- One of seven uprights in the backrest of a pallet stacker, which stop goods from sliding back over the carriage.
- Stands between a rail below and the top of a hoop above. Both are flat bar, 30 deep from front to back. The rail's upper face is the datum, and the hoop's underside is 305 above it.
- The uprights are spaced 152 apart, and the storeman has to see the load between them.
- Load: in the hardest stop, 1.5 m/s², a 1,400 kg load leans on the backrest with 2.1 kN. All of it may land on one upright, halfway up.
- Indoor use, painted with the backrest.
- 2,100 a year.

Strength is needed from front to back, and sight from side to side. A flat bar set on edge gives both: 10 mm across the view and 30 mm along the load, flush with the rail and the hoop.

With its ends counted as free, the bar sees 2,100 x 305 / 4 = 160 N m at mid-height. On edge its section modulus is 1,500 mm³, so the stress is 107 MPa. Turned flat, the same bar would have 500 mm³ and 320 MPa, above the yield of S235.

The piece is therefore plain 30 x 10 S235 bar, sawn square to 305 mm and welded at both ends. It has no holes and no bends. At 2,100 a year that matters: one saw cut finishes each bar.

CAD program (FreeCAD, mm):

```python
"""Backrest bar."""

import FreeCAD as App
import Part
from FreeCAD import Vector

BACKREST_BAR = (10, 30)
BACKREST_RAIL_Z = 610
BACKREST_SIDE = [(570, 285), (570, 632), (605, 672), (605, 925)]  # centre line of the right side

width, depth = BACKREST_BAR
height = BACKREST_SIDE[-1][1] - BACKREST_RAIL_Z - BACKREST_BAR[0]
bar = Part.makeBox(width, depth, height, Vector(-width / 2, -depth / 2, 0))

result = bar
Part.show(result)
```
